A robot's camera head stands on a short mast with a spring at its foot, which bends when the mast hits something. This part joins the spring to the head.

Heights are from the spring's upper end, up positive:
- Spring: close-wound 4 mm wire, 28 mm outside. Its last 21 mm, from -21 to 0, can hold a 22 mm screwed-in end.
- A silicone hose, 13 mm outside, runs up inside the spring to 0 and must be bonded in watertight.
- Camera head: a 24.2 mm socket from 87 to 101 mm, glued.
- A 3 mm lead passes through from end to end.

The head and mast weigh at most 1.7 kg, centred about 200 mm up. Allow for 3 g sideways. Outdoors, IP65. 40 a year.

The knock is 1.7 × 9.81 × 3 = 50 N, which bends the mast's lower end with 10 N m. The weakest ring is the relief above the thread, 17 mm outside and 13 mm inside. It sees 10,000/317 = 32 MPa, easy for 6061.

The spring is its own nut. The lower end carries a 22 mm thread of 4 mm pitch, the same as the wire, and screws in until the spring meets a shoulder. No clamp or weld is needed.

Inside the thread a 13 mm bore takes the hose along the full 21 mm, a long bond that keeps water from the lead. From 6 mm above the shoulder the bore opens to 18 mm, which leaves a light 3 mm wall. The outside is 24 mm, to fit the head's socket.

It is turned and drilled from bar, and threaded in the second set-up.

The part in CadQuery (millimetres):

```python
"""Mast tube. The spring's upper end, from which the brief measures, is at z = 343 here; up is the same."""

import cadquery as cq

LEAD_IN = 0.5
MAST_D = 24
SPRING_Z = (271, 343)
PAN_Z = 430
SPIGOT_L = 21
SPIGOT_RELIEF = 6
SPIGOT_THREAD = 22
SPIGOT_ROOT = 17
LINER_D = 13


def half_section(*corners):
    """The outline that a turned piece is revolved from: corners (r, z), or (r, z, chamfer)."""
    points = []
    for k, corner in enumerate(corners):
        here = cq.Vector(corner[0], corner[1])
        if len(corner) == 2:
            points.append(here)
            continue
        for other in (corners[k - 1], corners[(k + 1) % len(corners)]):
            points.append(here + (cq.Vector(other[0], other[1]) - here).normalized() * corner[2])
    return cq.Workplane("XZ").polyline(points).close()


MAST_BORE = 18


def spring_spigot(shoulder, way):
    """From the shoulder that the spring is screwed against, over relief and thread, to the mouth of the liner's seat."""
    root, relief, end = SPIGOT_ROOT / 2, shoulder + way * SPIGOT_RELIEF, shoulder + way * SPIGOT_L
    return [
        (MAST_D / 2, shoulder, 0.3),
        (root, shoulder),
        (root, relief),
        (SPIGOT_THREAD / 2, relief),
        (SPIGOT_THREAD / 2, end, 2),
        (LINER_D / 2, end, LEAD_IN),
    ]


tube = half_section(
    *spring_spigot(SPRING_Z[1], -1),
    (LINER_D / 2, SPRING_Z[1] + 6),
    (MAST_BORE / 2, SPRING_Z[1] + 6),
    (MAST_BORE / 2, PAN_Z + 14, 0.5),
    (MAST_D / 2, PAN_Z + 14, LEAD_IN),
).revolve(360, (0, 0, 0), (0, 1, 0))

result = tube
```
